For a lens scanner that hangs under a microscope, 300 adapters a year are to stay in the nosepiece while the scanner is clamped on at any heading. Upward it screws into the nosepiece's RMS thread (20.32 mm, 36 per inch) against its face; downward it sits in the scanner's Ø36 bore, 3.5 mm deep, where two opposed cone-point screws, 1.5 mm above the bottom of the bore, must pull it tight onto that bottom. It carries about 1 kg, has to hold the nosepiece clear of the scanner's top and must pass a 14 mm light beam.

Side screws pull downward only if they press on a slope. The rim is therefore a 45° cone that narrows upward from Ø35.94 to Ø29.3, and the screws meet it 1.5 mm above the seat. Being round, it clamps at any heading. Its rim fits the bore with 0.06 mm of play, which centres the scanner.

The shoulder stands 4 mm above the seat, which leaves 0.5 mm between nosepiece and scanner.

The threaded nose is 4.5 mm long, with a relief at its root so that the shoulder seats fully. A 16.5 mm bore clears the beam and still leaves about 1.4 mm of wall at the relief, the thinnest place.

It is turned from brass C360, with thread, shoulder, cone and rim in one chucking so that they share an axis. Two Ø1.6 holes in the underside take a pin spanner.

The part in FreeCAD (millimetres):

```python
"""Nosepiece adapter."""

import FreeCAD as App
import Part
from FreeCAD import Vector

SEAT_D = 36
RMS = 20.32
ADAPTER_CONE, ADAPTER_TOP_D, ADAPTER_H, ADAPTER_BORE, ADAPTER_PLAY = 4, 29.3, 8.5, 16.5, 0.06
SPANNER_D = 1.6
SPANNER_DEEP = 2
SPANNER_R = 13
UNDERCUT_W, UNDERCUT_DEEP, LEAD_IN, BREAK = 1.5, 0.55, 0.5, 0.15  # thread reliefs and chamfers


def turned(profile):
    """A solid of revolution about z, from (r, z) corners."""
    points = [Vector(x, 0, z) for x, z in profile]
    face = Part.Face(Part.makePolygon(points + points[:1]))
    return face.revolve(Vector(0, 0, 0), Vector(0, 0, 1), 360)


# Supplied loose: an RMS nose for the nosepiece, on a cone for the clamp screws
r, nose = (SEAT_D - ADAPTER_PLAY) / 2, RMS / 2
land = ADAPTER_CONE - (r - ADAPTER_TOP_D / 2)
part = turned([(ADAPTER_BORE / 2, 0), (r - BREAK, 0), (r, BREAK), (r, land), (ADAPTER_TOP_D / 2, ADAPTER_CONE),
               (nose - UNDERCUT_DEEP, ADAPTER_CONE), (nose - UNDERCUT_DEEP, ADAPTER_CONE + UNDERCUT_W),
               (nose, ADAPTER_CONE + UNDERCUT_W), (nose, ADAPTER_H - LEAD_IN), (nose - LEAD_IN, ADAPTER_H),
               (ADAPTER_BORE / 2, ADAPTER_H)])
for x in (SPANNER_R, -SPANNER_R):
    part = part.cut(Part.makeCylinder(SPANNER_D / 2, SPANNER_DEEP, Vector(x, 0, 0)))

result = part
Part.show(result)
```
